The open cockpit of a rolling simulator has four lengthwise members, two on each side, one above the other. One design should serve all four places. Distances run from the rear bulkhead's inner face.

- At 0 it stands square on the bulkhead, with its axis 13 mm from that plate's edges, which it must not pass.
- At 1,020 mm it meets a nose member that turns 14 to 15° away.
- As an upper member it is held only at its rear end and, from 982 mm on, by a cross member, a diagonal and a post.
- As a lower member it carries cross members at 226, 360, 645 and 825 mm.
- Worst load: a 100 kg pilot climbing in puts his whole weight on the middle of an upper member.
- Indoor use, welded cockpit. Eight a year.

The free length of 982 mm under a climbing pilot sizes this tube. With both ends clamped, 981 N at the middle bends it with 120 Nm. A round tube of 20 × 3 mm has a section modulus of 597 mm³, so it sees 202 MPa. S235 would have little left; S355 has a fair margin.

If the ends gave way like hinges the stress would double and pass the yield point, so the end welds matter and a load test is due.

Round tube can be turned to any angle, so one piece fits left, right, top and bottom. At 20 mm diameter it stays 3 mm inside the bulkhead's edge. The rear end is sawn square. The front end has a 7° mitre, half the turn of the nose member, so that both cut faces match.

The part in FreeCAD (millimetres):

```python
"""Longeron."""

import FreeCAD as App
import Part
from FreeCAD import Vector

TUBE = 50
PIPE_D = 20
PIPE_WALL = 3
REAR_Y = -870
KINK_Y = 150
KINK_MITRE = 7

first = 0
last = KINK_Y - REAR_Y
end = -KINK_MITRE

base = Vector(first, 0, 0)
axis = Vector(1, 0, 0)
length = last - first + TUBE
outer = Part.makeCylinder(PIPE_D / 2, length, base, axis)
inner = Part.makeCylinder(PIPE_D / 2 - PIPE_WALL, length, base, axis)
stock = outer.cut(inner)

# Mitre at the kink
waste = Part.makeBox(2 * TUBE, 2 * TUBE, 2 * TUBE, Vector(last, -TUBE, -TUBE))
waste.rotate(Vector(last, 0, 0), Vector(0, 0, 1), -end)

result = stock.cut(waste)
Part.show(result)
```
